- Extends a balance's weighing lever to its force coil and position sensor. Positions are behind / above the fulcrum, in mm.
- Lever: 30 wide, its sides from -8.2 to +1 high, with fixed metal flush above and below. Each side has M3 threads at 14 / -3.5 and 21 / -3.5, and 3.02 reamed holes at 8 / -3.5 and 27 / -3.5.
- A fixed block, 28 wide and reaching +20, stands from 33 to 60 behind.
- Coil carrier: upright M3 thread at 83, top face at +12. Fixed magnet covers below it, 44 across and centred on the thread, reach +4.
- An upright M3 trim screw goes at 65.5.
- Sensor: a crosswise light beam, 2.5 across, at 110.5 / 12.75 in a fork 6 wide. Its two detector halves lie one above the other; shade the middle.
- A stop window, 5 wide and 2.1 high, at 105 / 12.75 allows 0.3 each way and pushes back with up to 1.4 N.
- Keep it light and non-magnetic. 3,000 a year.

The fixed block stands between lever and coil, so the arm passes it on both sides. Two blades, 30 mm apart inside, fit the lever's sides and clear the block by 1 mm each. A web joins them only from 61.5 mm back, 1.5 mm behind the block.

One laser-cut blank of 1.5 mm 5052 gives all this with two folds. Aluminium is non-magnetic, folds well and keeps the arm near 11 g.

Beside the lever the blades are 9.2 mm high, exactly its own height, so they can't rub on the fixed metal above and below. Further back they deepen, then step up to pass 1 mm over the magnet covers. The dowel holes are reamed to 3.02 mm after folding, because they set the coil's position; the screw holes have play.

The web takes the carrier's screw and the trim screw. Its tail, 4 mm wide, is both stop tab and flag: 1.5 mm thick in a 2.5 mm beam, it leaves 0.5 mm of light above and below. At the stop its root sees 1.4 × 14 / (4 × 1.5² / 6) = 13 MPa.

The model, in build123d:

```python
"""Lever arm. Two blades, pinned and screwed to the lever, reach past the fixed end to the coil; the tail is stop tab and flag.

The fulcrum is at y = 21, z = 46; y runs to the rear and z up. LEVER_LOW, LEVER_TOP and LEVER_END are the middles of the 2 mm slots round the lever.
"""

from math import radians, tan
from build123d import *

CELL_W = 30
SHELF = 26
LEVER_LOW = 36.8
LEVER_TOP = 48
LEVER_END = 53
DOWEL_FREE = 3.02
ARM_SCREWS, ARM_DOWELS = [(35, 42.5), (42, 42.5)], [(29, 42.5), (48, 42.5)]
ARM_T, ARM_Z, ARM_Y, TAIL_W = 1.5, 58, (25.5, 82.5, 112), 4
MAGNET_Y = 104
YOKE_H = 21
COVER_T = 3
COVER_TOP = SHELF + YOKE_H + COVER_T
TRIM_Y = 86.5
BEAM = (131.5, ARM_Z + ARM_T / 2)


def both_sides(half):
    """An outline from its right half."""
    return half + [(-x, y) for x, y in reversed(half)]


def stack(*levels):
    """A ruled loft through (outline, z) levels."""
    return Solid.make_loft([Wire.make_polygon([(x, y, z) for x, y in outline]) for outline, z in levels], ruled=True)


def grown(outline, by):
    """An anticlockwise outline with each side moved outward."""
    normals = [Vector(b[1] - a[1], a[0] - b[0]).normalized() for a, b in zip(outline, outline[1:] + outline[:1])]
    moves = [(m + n) * (by / (1 + m.dot(n))) for m, n in zip(normals[-1:] + normals, normals)]
    return [(x + m.X, y + m.Y) for (x, y), m in zip(outline, moves)]


def prism(outline, z0, z1, draft=0):
    """An outline drawn at z0 and carried to z1, narrowing by the draft."""
    return stack((outline, z0), (grown(outline, -abs(z1 - z0) * tan(radians(draft))), z1))


def pin(at, d, z0, z1, draft=0):
    """A round boss or hole, d across at z0, narrowing by the draft toward z1."""
    plane, h = Plane((*at, z0), z_dir=(0, 0, 1 if z1 > z0 else -1)), abs(z1 - z0)
    return Solid.make_cone(d / 2, d / 2 - h * tan(radians(draft)), h, plane) if draft else Solid.make_cylinder(d / 2, h, plane)


def sheet_section(line, thickness, radius):
    """The section of a sheet that lies to the right of the line, which is rounded by the radius."""
    with BuildSketch() as section:
        with BuildLine():
            FilletPolyline(*line, radius=radius)
            offset(amount=thickness, side=Side.RIGHT)
        make_face()
    return section.sketch


ARM_X = CELL_W / 2 + ARM_T
ARM_TOP, BLADE_LOW, BLADE_TOP = ARM_Z + ARM_T, COVER_TOP + 1, ARM_Z - ARM_T - 0.5
ARM_BLADE = [(ARM_Y[2], BLADE_LOW), (ARM_Y[1] + 3, BLADE_LOW), (ARM_Y[1] - 3, LEVER_LOW + 1), (ARM_Y[0], LEVER_LOW + 1), (ARM_Y[0], LEVER_TOP - 1),
             (LEVER_END + 4, LEVER_TOP - 1), (LEVER_END + 13, BLADE_TOP), (ARM_Y[1], BLADE_TOP)]  # y, z
ARM_TAIL = [(TAIL_W / 2, ARM_Y[2]), (TAIL_W / 2, BEAM[0] + 3)]

with BuildPart() as arm:
    with BuildSketch(Plane.XZ.offset(-ARM_Y[2])):
        add(sheet_section([(-ARM_X, LEVER_LOW), (-ARM_X, ARM_TOP), (ARM_X, ARM_TOP), (ARM_X, LEVER_LOW)], ARM_T, 2 * ARM_T))
    extrude(amount=ARM_Y[2] - ARM_Y[0], dir=(0, -1, 0))
    with BuildSketch(Plane.YZ):
        Polygon(*reversed(ARM_BLADE + [(ARM_Y[1], ARM_TOP), (ARM_Y[2], ARM_TOP)]), align=None)
        for places, d in ((ARM_SCREWS, 3.4), (ARM_DOWELS, DOWEL_FREE)):
            with Locations(*places):
                Circle(d / 2, mode=Mode.SUBTRACT)
    extrude(amount=ARM_X, both=True, mode=Mode.INTERSECT)
    add(prism(both_sides(ARM_TAIL), ARM_Z, ARM_TOP))
    add([pin((0, y), 3.2, ARM_Z, ARM_TOP) for y in (TRIM_Y, MAGNET_Y)], mode=Mode.SUBTRACT)

result = arm.part
```
